Four leads leave a small motor sideways through its rear cap. This part guides them and takes any tug. Heights are from the motor's rear face; y runs outward from its axis along the leads.

- Leads: 1.1 mm diameter, 1.2 apart, axes at 3.15.
- Notch in the cap: floor at 1.3, open upward; 6.8 wide at height 5.0, with 3° draft. Inside y = 17.3 it flares at 45°, to 8.4. The cap is 36.5 across.
- Steel stack above: 35.24 diameter, underside at 4.2. It must seat on the cap, not on this part.
- Circuit board tongue: 5.5 wide, underside at 2.0, ending at y = 16.3. It is to be supported here and glued with epoxy. The leads are soldered to it, and the board is soldered to sixteen pins fixed in the motor.
- A clamp, 5.5 wide, covers the leads from y = 17.75 to 20.25, underside at 3.7. Two ribs under it, 0.15 high, bite into the leads at y = 18.3 and 19.7.
- 20 N on the leads must not reach the board's solder.
- Stay within 23 mm of the axis.
- 110 °C; 100,000 a year.

A tug of 20 N has to end in the cap. The waist therefore matches the notch with 0.1 mm of play and widens inward at 45°, and epoxy fills the play at both flared flanks, so a pull wedges it tight at once. Left empty, that play is never taken up. The block is glued to the board, and 20 N stretches the board's tongue by only 20 × 4 / (2 × 20,000) = 0.002 mm (4 mm of FR4 up to the nearest pins, 2 mm² at its narrowest, 20,000 N/mm²). The whole tug then goes through the board's solder, which the brief forbids. The epoxy gives only about 20 × 0.1 / (4 × 2,000) = 0.00025 mm (0.1 mm thick along the pull, 4 mm² over both flanks, 2,000 N/mm²). The block's own plastic gives too, so the board still takes a share of the tug. How much the board still feels has to be tested.

This epoxy must stay hard at 110 °C. It is spread thinly on the notch's flared flanks before the block is lowered in, since the stack hides them afterwards. It is kept off the stack's seat, and cured before anyone pulls the leads.

The leads lie in an open channel, 4.8 mm wide with its floor at 2.6. They are laid in from above and don't have to be threaded, and the mould needs no side cores. A cross rib, 0.15 high, bites into their insulation from below, under the middle of the clamp. The clamp's seat is wider than the channel, so it rests on a ledge at each side.

Inside, a shelf 3.5 mm long carries the board's tongue at 2.0. Outside, a head 7.2 wide stands 2 mm beyond the cap and stops the block from slipping inward. Under the stack the top is cut down to 4.05, which leaves 0.15 of air.

Glass-filled PA6 is stiff enough at 110 °C, and a clamp of the same plastic can be welded to it.

The model, in FreeCAD:

```python
"""Lead block. An open channel in which the leads run straight from their pads. Origin on the motor's axis, in the rear face."""

import math
import FreeCAD as App
import Part
from FreeCAD import Vector

BODY_D = 36.5
CAP_H = 5.2
REGISTER_D = 35.2  # centres each cap on the stack
REAR_REGISTER = 1
LEAD_IN = 0.3
RIB_H = 1.6
BOARD_T = 0.6
TONGUE_W = 5.5
BLOCK_W = 7.2
BLOCK_H = 3.7
BLOCK_Z = 1.3
BLOCK_PROUD = 2
BLOCK_INNER = 16.5
BLOCK_WAIST = 6.6
DOVETAIL = 45
BLOCK_DRAFT = 3
BLOCK_PLAY = 0.1  # epoxy fills it at the flared flanks
BLOCK_HEADROOM = 0.15  # so that the stack always seats on the cap
SHELF_L = 3.5  # under the board's tongue
CLAMP_W = 5.5
CLAMP_L = 2.5
BITE = 0.15  # of each rib, into the leads' insulation
BITE_W = 0.5
LEADS = 4
LEAD_D = 1.1
LEAD_PITCH = 1.2
STACK_Z = CAP_H - REAR_REGISTER
BOARD_Z = STACK_Z - RIB_H - BOARD_T
LEAD_Z = BOARD_Z + BOARD_T + LEAD_D / 2
CLAMP_Z = LEAD_Z + LEAD_D / 2
BLOCK_TOP = BLOCK_Z + BLOCK_H
BLOCK_FRONT = BODY_D / 2 + BLOCK_PROUD


def tan(degrees):
    return math.tan(math.radians(degrees))


def polygon(points):
    return Part.makePolygon(points + points[:1])


def dovetail(z):
    """The lead block's waist in plan, at the height z. It widens toward the inside, so that the leads can't pull it out."""
    half = BLOCK_WAIST / 2 - (BLOCK_TOP - z) * tan(BLOCK_DRAFT)
    neck, outer = REGISTER_D / 2 - LEAD_IN, BODY_D / 2 + 1
    wide = half + (neck - BLOCK_INNER) * tan(DOVETAIL)
    side = [(wide, BLOCK_INNER), (half, neck), (half, outer)]
    return polygon([Vector(x, y, z) for x, y in side] + [Vector(-x, y, z) for x, y in reversed(side)])


def head(z):
    """The lead block's head in plan, at the height z."""
    inset = (BLOCK_TOP - z) * tan(BLOCK_DRAFT)
    half, inner, front = BLOCK_W / 2 - inset, BLOCK_INNER + inset, BLOCK_FRONT - inset
    return polygon([Vector(-half, inner, z), Vector(half, inner, z), Vector(half, front, z), Vector(-half, front, z)])


def bite_rib(y, z):
    """Runs across the four leads, and stands up from the height z."""
    half = LEADS * LEAD_PITCH / 2
    profile = polygon([
        Vector(-half, y - BITE_W / 2, z),
        Vector(-half, y + BITE_W / 2, z),
        Vector(-half, y + BITE_W / 2 - BITE, z + BITE),
        Vector(-half, y - BITE_W / 2 + BITE, z + BITE),
    ])
    return Part.Face(profile).extrude(Vector(2 * half, 0, 0))


def lead_block_envelope():
    """Head and dovetail at the block's full height, and the shelf up to the board."""
    block = Part.makeLoft([head(BLOCK_Z), head(BLOCK_TOP)], True, True)
    block = block.cut(Part.makeCone(BODY_D / 2 + BLOCK_PLAY + BLOCK_H * tan(BLOCK_DRAFT), BODY_D / 2 + BLOCK_PLAY, BLOCK_H, Vector(0, 0, BLOCK_Z)))
    waist = Part.makeLoft([dovetail(BLOCK_Z), dovetail(BLOCK_TOP)], True, True)
    # The wedge widens along its y, which is then turned up
    half, inner, outer = TONGUE_W / 2, BLOCK_INNER - SHELF_L, BLOCK_INNER + LEAD_IN
    grow = (BOARD_Z - BLOCK_Z) * tan(BLOCK_DRAFT)
    shelf = Part.makeWedge(
        -half, BLOCK_Z, -outer, -outer - grow, -half - grow,
        half, BOARD_Z, -inner, -inner + grow, half + grow,
    ).rotated(Vector(0, 0, 0), Vector(1, 0, 0), 90)
    return block.multiFuse([waist, shelf]).removeSplitter()


def outward_box(width, length, y, z):
    """Centred on x, from y outward and from z up."""
    return Part.makeBox(width, length, BLOCK_H, Vector(-width / 2, y, z))


floor = LEAD_Z - LEAD_D / 2
block = lead_block_envelope()
# Step under the stack
block = block.cut(Part.makeCylinder(REGISTER_D / 2 + BLOCK_PLAY, BLOCK_H, Vector(0, 0, STACK_Z - BLOCK_HEADROOM)))
# Channel with its rib, and the seat of the clamp
block = block.cut(outward_box(LEADS * LEAD_PITCH, BLOCK_FRONT, 0, floor))
block = block.fuse(bite_rib(BLOCK_FRONT - CLAMP_L / 2, floor))
block = block.cut(outward_box(CLAMP_W, CLAMP_L, BLOCK_FRONT - CLAMP_L, CLAMP_Z))

result = block.removeSplitter()
Part.show(result)
```
